- This piece carries the sealing edge at the end of a vacuum pipe; a loose ring round it takes the bolts. Datum: the ring's mating face and the axis.
- Seal: knife tip on 41.9 mm, 0.65 under the face, flank falling outward at 20 degrees, against a 48.15 mm copper gasket.
- Ring: pocket 48.3 mm (+0.05) with a 0.2 edge break; shoulder at 7.6 under the face, flat from 40.0 to 46.7, then a 0.8 root radius. The ring must turn by hand. When slid forward it arrives up to 1.4 mm low and must ride on.
- Pipe: 38.1 mm outside, 34.9 inside, its end 5.3 under the face, with a 0.2 break on the outer edge; permanent, vacuum-tight joint, no gas pocket open to the vacuum.
- 46 kN from gasket to shoulder; 30 Nm of bending from the pipe; bakes at 450 °C.
- 2,000 a year.

Hollow 304 bar suits a ring this thin. Rim, bore and knife edge are turned in one chucking, so the edge runs true to the rim that centres it. The height from back to tip is 7.6 − 0.65 = 6.95 mm.

The rim is 48.2 mm, which leaves 0.1 mm of play in the smallest pocket. The flank runs straight out to it, as no wall stands in the tool's way.

The back is flat to 45.8 mm and bears on 391 mm² of shoulder, at 118 MPa. The knife circle lies over that seat, so the load passes almost straight through. Outside the flat, a 30 degree lead-in of 1.2 mm a side clears the pocket's root. With the 0.2 edge break and 0.05 of play it catches a ring hanging 1.45 mm low. About 3.5 mm of straight rim is left for soft jaws.

A 38.3 mm socket with a 0.5 mm chamfer takes the pipe. Its floor is flush with the pipe's bore and is welded from inside.

The model, in CadQuery:

```python
"""Insert."""

from math import radians, tan
import cadquery as cq

RECESS_D = 48.3         # centres the copper gasket and stops its flow
KNIFE_D = 41.9
KNIFE_DEPTH = 0.65      # tip under the face
KNIFE_LAND = 0.1        # flat on the tip, on which its depth is gauged
STEP_D, FLANK_D = KNIFE_D - KNIFE_LAND, KNIFE_D + KNIFE_LAND
KNIFE_ANGLE = 20        # sealing flank, falling outward
FLOOR_DEPTH = 1.2       # flat inside the knife edge
BORE_D = 34.9
EDGE_BREAK = 0.2        # the rim's front edge and the bore's mouth
ROOT_R = 0.3            # turned inside corners
SETBACK = 5.3           # tube end under the face
SOCKET_D = 38.3
SOCKET_CHAMFER = 0.5    # leads the tube into the insert
POCKET_DEPTH = 7.6      # the ring's shoulder, on which the insert's back bears
INSERT_D = RECESS_D - 0.1       # running fit in the ring's pocket, with 0.1 to 0.2 of play
LEAD_IN = 1.2           # a side, on the insert's back: lifts the ring from where it hangs on the tube
LEAD_IN_ANGLE = 30      # to the axis
LEAD_IN_L = LEAD_IN / tan(radians(LEAD_IN_ANGLE))


def flank_z(d):
    """Height of the sealing flank at a diameter."""
    return -KNIFE_DEPTH - (d - FLANK_D) / 2 * tan(radians(KNIFE_ANGLE))


def socket_to_flank(d):
    """Section from the tube socket's bottom through the bore and over the knife edge, out to a diameter."""
    return [(SOCKET_D / 2, -SETBACK), (BORE_D / 2, -SETBACK), (BORE_D / 2, -FLOOR_DEPTH),
            (STEP_D / 2, -FLOOR_DEPTH), (STEP_D / 2, -KNIFE_DEPTH), (FLANK_D / 2, -KNIFE_DEPTH), (d / 2, flank_z(d))]


def corner(d, z):
    """The corner of a section at a diameter and height."""
    return cq.selectors.NearestToPointSelector((d / 2, z, 0))


section = (
    cq.Sketch()
    .polygon([*socket_to_flank(INSERT_D), (INSERT_D / 2, LEAD_IN_L - POCKET_DEPTH),
              (INSERT_D / 2 - LEAD_IN, -POCKET_DEPTH), (SOCKET_D / 2, -POCKET_DEPTH),
              (SOCKET_D / 2, -SETBACK)])
    .vertices(corner(SOCKET_D, -POCKET_DEPTH))
    .chamfer(SOCKET_CHAMFER)
    .reset()
    .vertices(corner(INSERT_D, flank_z(INSERT_D)) + corner(BORE_D, -FLOOR_DEPTH))
    .chamfer(EDGE_BREAK)
    .reset()
    .vertices(corner(STEP_D, -FLOOR_DEPTH) + corner(SOCKET_D, -SETBACK))
    .fillet(ROOT_R)
    .reset()
)

result = cq.Workplane("XZ").placeSketch(section).revolve(360, (0, 0, 0), (0, 1, 0))
```
